The lift bar of a glass lifter is a steel tube, 60 × 50 mm outside, with 4.8 mm walls and outer corners of 7 mm radius. Whenever a pane hangs upright, the bar's outer end points at the sky. This part closes that end.

It has to:
- cover the opening of 50.4 × 40.4 mm against rain and dirt for the life of the bar;
- stay within the tube's outline, because other plates lie against the bar's sides;
- stand knocks from a crane hook that swings beside it, but carry none of the lifted load;
- survive outdoors with the same coating as the steel bar, applied after assembly.

The yearly need is 200.

A lid that stays for life on a steel tube is best welded on, so this is a plain S355 plate, laser cut and tumbled to take off the sharp edges. It is coated together with the bar.

The plate measures 57 × 47 mm. That leaves a ledge of 1.5 mm along each side on the tube's end face, where a fillet weld can lie without standing out past the sides. It still overlaps the opening by 3.3 mm on every side, so it rests on the wall while it is tacked. Corners of 4 mm radius keep it inside the tube's own 7 mm corners.

Since no lifted load reaches it, the 4 mm thickness only has to take knocks. It is close to the tube's 4.8 mm wall, so both edges heat evenly under the weld. It needs no holes or bends.

CAD program (CadQuery, mm):

```python
"""End plate."""

import cadquery as cq

THIN_T = 4
BAR_W = 60
BAR_H = 50

thickness = THIN_T

result = (
    cq.Workplane("XY")
    .rect(BAR_W - 3, BAR_H - 3)
    .extrude(thickness)
    .edges("|Z")
    .fillet(4)
)
```
